- Closes the spring end of a door closer's aluminium barrel, and takes the thrust of the screw that adjusts the springs. Datum: the barrel's end face.
- The barrel has a 35 mm bore 3.5 mm deep with a lead-in, then an M34 x 1.5 thread to 12.5 mm. Its outside is 40 mm.
- The adjusting screw's 12 mm stem passes out through the middle and must turn without leaking.
- The screw's 18 mm collar bears on a hard washer, 19 mm outside, 13 mm bore and 1 mm thick. The washer's outer face must lie 7 mm inside the datum.
- A moving plate comes within 10.5 mm of the datum inside. A 20 mm clip on the stem turns 1.8 mm outside it.
- Springs push with up to 3.2 kN, and oil reaches 60 bar.
- It is fitted against the springs' push. 50,000 a year.

Add the loads first: 60 bar over the 35 mm bore is 5.8 kN, and with 3.2 kN of spring the plug holds 9 kN. About 5.5 mm of full M34 thread spreads that to roughly 20 MPa of shear in the aluminium, which is low.

Everything is concentric, so I turn it from free-cutting steel bar and blacken it. It reaches 10 mm into the barrel, and a 38 mm flange, 1.5 mm thick, stops on the end face. Behind the thread a 31.8 mm groove holds a 2 mm O-ring, squeezed 20% in the 35 mm bore.

The inner bore is stepped. A 19.5 mm recess, 3 mm deep, seats the washer at 7 mm. Next comes a 16 mm gland, 3.2 mm long, for a 12 x 2.5 mm O-ring on the stem, and then a 12.2 mm hole.

Two 4 mm holes for a pin spanner, on a 12.5 mm radius, lie just outside the 20 mm clip, so the plug can be tightened with the clip on.

CAD program (CadQuery, mm):

```python
"""Spring plug."""

from math import radians, tan
import cadquery as cq

POINT = tan(radians(31))  # height of a drill's point over its radius
PLUG_M = 34
PLUG_NECK = (31.8, 2.6, 0.9)
PLUG_SEAT_D = 35
PLUG_L, PLUG_FLANGE_D, PLUG_FLANGE_T = 10, 38, 1.5
PLUG_PIN_D, PLUG_PIN_L, PLUG_PIN_R = 4, 3.5, 12.5  # holes for a pin spanner
LAND_PLAY = 0.2
BEARING_D = 16
GLAND_L = 3.2
LIP_D = 12.2
RECESS_D = 19.5
RECESS_L = 3


def turned(points):
    """Round piece about Z from the (diameter, z) corners of its half section."""
    return cq.Workplane("XZ").polyline([(d / 2, z) for d, z in points]).close().revolve(360, (0, 0), (0, 1))


def drill(d, depth, point=POINT):
    """A drilled hole, with its point, going down from the origin."""
    return turned([(0, 1), (d, 1), (d, -depth), (0, -depth - point * d / 2)])


def neck(m, seat_d, flange_d, d, width, land):
    """From the end of a closure's thread, through its O-ring groove and land, to the flange's rim."""
    return [(m, -land - width), (d, -land - width), (d, -land), (seat_d - LAND_PLAY, -land), (seat_d - LAND_PLAY, 0), (flange_d, 0)]


PLUG_NOSE_OUTLINE = [(PLUG_M - 2, -PLUG_L), (PLUG_M, 1 - PLUG_L)]
PLUG_RIM = [(PLUG_FLANGE_D, PLUG_FLANGE_T - 0.4), (PLUG_FLANGE_D - 0.8, PLUG_FLANGE_T)]
PLUG_GLAND = [(LIP_D, PLUG_FLANGE_T), (LIP_D, RECESS_L + GLAND_L - PLUG_L), (BEARING_D, RECESS_L + GLAND_L - PLUG_L),
              (BEARING_D, RECESS_L - PLUG_L), (RECESS_D, RECESS_L - PLUG_L), (RECESS_D, -PLUG_L)]

plug = turned([*PLUG_NOSE_OUTLINE, *neck(PLUG_M, PLUG_SEAT_D, PLUG_FLANGE_D, *PLUG_NECK), *PLUG_RIM, *PLUG_GLAND])
for x in (PLUG_PIN_R, -PLUG_PIN_R):
    plug = plug.cut(drill(PLUG_PIN_D, PLUG_PIN_L).translate((x, 0, PLUG_FLANGE_T)))

result = plug
```
